A small lever, 2.35 mm thick with a 2.05 mm bore chamfered 0.2 mm at both ends, swings 21° on this shaft 180 times a minute, loading it with up to 17 N and with only grease between them. The shaft is fixed in two aluminium tines either side of a 2.5 mm slot: from the entry face the hole is reamed to 2.0 mm for 5.7 mm, the slot lying from 2.05 to 4.55 mm, then stays 1.9 mm to a floor at 6.2 mm. A flat cover later lies on the entry face, and at assembly the lever may sit up to 0.3 mm out of line. The need is 20,000 a year.

Pressure in the lever's bore is low, about 17 N / (2.0 × 1.95 mm) = 4.4 MPa, but the motion never stops, so the surface must be hard. I use 420 wire, cut and coned in a heading die, hardened, then ground centreless.

The diameter is 2.01 mm, a light 0.01 mm press in both tines that still leaves the lever 0.04 mm free. At 6.1 mm long it stands on the floor of the hole and ends 0.1 mm below the cover, so its depth needs no gauge.

Each end has a 20° cone that takes 0.25 mm off the radius. The 1.5 mm nose finds the lever's bore when it is out of line and draws it true. At the bottom, the cone also fits inside the unreamed 1.9 mm end of the hole. Both ends are alike, so it can be fed either way.

The part in CadQuery (millimetres):

```python
"""Lever shaft, along Z with the origin at its middle, which stands 3.15 mm below the entry face."""

import math
import cadquery as cq

SHAFT_D = 2.01
SHAFT_LEN = 6.1
SHAFT_LEAD, SHAFT_LEAD_ANGLE = 0.25, 20.0


def turned(profile):
    """A solid of revolution about Z from (diameter, z) corners."""
    return (
        cq.Workplane("XZ")
        .polyline([(d / 2, z) for d, z in profile])
        .close()
        .revolve(360, (0, 0, 0), (0, 1, 0))
    )


d = SHAFT_D
length = SHAFT_LEN
lead = SHAFT_LEAD
angle = SHAFT_LEAD_ANGLE

end, cone = length / 2, lead / math.tan(math.radians(angle))

result = turned([(0, -end), (d - 2 * lead, -end), (d, cone - end), (d, end - cone), (d - 2 * lead, end), (0, end)])
```
